A robot's floor cables end in a welded sheet-steel box behind its base. This part frames the top of the box and carries the lid.

- The box is 189 mm deep and 559 mm wide outside, with 6 mm outer corners and walls of 3 mm DC01. The part sits on their top edges and is never taken off.
- The rear side is open over 504 mm between two lips. A connector plate closes it, and its gasket also bears on this part's rear edge.
- The lid is held by four M6 screws, 20 mm in from the front and rear faces and 220 mm either side of the middle. It is taken off for service many times.
- A 1 mm rubber gasket lies under the lid and needs a flat land all round.
- Hands and plugs must pass: at least 110 × 450 mm clear.
- Indoors, dusty.
- 1,500 a year.

The part has to seal, hold screws and leave the box open to hands. A flat frame does all three, laser-cut from the same 3 mm DC01 as the walls, so it welds to them without a change of thickness.

Its outline follows the box, 189 × 559 mm with 6 mm corners, which brings the rear edge flush with the lips for the plate's gasket. The opening is 125 × 512 mm. That leaves a land of 32 mm along the front and rear and 23.5 mm at the ends. The rear strip also ties the two ends of the box together across its open side.

An M6 thread in 3 mm sheet has only three turns and would wear out with the lid's use. Clinch nuts go in from below instead. Their four 8.7 mm holes are reamed, because the nuts clinch well only in a close hole. The upper edges of outline and opening are broken by 0.35 mm for the hands that reach in. The opening's lower edge would cut a hand or chafe a cable on its way out if it were left sharp, so it is broken by 0.35 mm too, before the frame is welded on. The outline's lower edge stays square, for the weld and for the plate's gasket.

CAD program (CadQuery, mm):

```python
"""Box rim.

The origin is on the robot's upright first axis, level with the underside of its foot: x forward, y to the left, z up.
The box's rear face is at x = -584, its front face at x = -395, and the top edges of its walls are at z = 198.
"""

import cadquery as cq

SHEET = 3
CLINCH_HOLE = 8.7
EDGE_BREAK = 0.35  # on cut edges that a hand meets

BASE_REAR = -395
BOX_REAR = -584
BOX_HALF = 278
BOX_BOTTOM = 20
BOX_HIGH = 178
BOX_TOP = BOX_BOTTOM + BOX_HIGH
RIM_TOP = BOX_TOP + SHEET

BOX_LONG = BASE_REAR - BOX_REAR
BOX_MIDDLE = (BASE_REAR + BOX_REAR) / 2
OPENING = (BOX_LONG - 2 * 32, 2 * (BOX_HALF - 22))

opening = (
    cq.Workplane("XY", origin=(BOX_MIDDLE, 0, BOX_TOP))
    .rect(*OPENING)
    .extrude(SHEET)
    .edges("|Z")
    .fillet(10)
)

piece = (
    cq.Workplane("XY", origin=(BOX_MIDDLE, 0, BOX_TOP))
    .rect(BOX_LONG, 2 * BOX_HALF + SHEET)
    .extrude(SHEET)
    .edges("|Z")
    .fillet(2 * SHEET)
    .cut(opening)
    .faces(">Z")
    .edges()
    .chamfer(EDGE_BREAK)
)

# Underneath, only the opening is broken: the outline stays square for the weld and the plate's gasket
around_opening = cq.selectors.BoxSelector(
    (BOX_MIDDLE - OPENING[0] / 2 - 1, -OPENING[1] / 2 - 1, BOX_TOP - 1),
    (BOX_MIDDLE + OPENING[0] / 2 + 1, OPENING[1] / 2 + 1, BOX_TOP + 1),
)
piece = piece.faces("<Z").edges(around_opening).chamfer(EDGE_BREAK)

# Lid nuts
piece = (
    piece.faces(">Z")
    .workplane(origin=(BOX_MIDDLE, 0, RIM_TOP))
    .rarray(BOX_LONG - 2 * 20, 2 * 220, 2, 2)
    .hole(CLINCH_HOLE)
)

result = piece
```
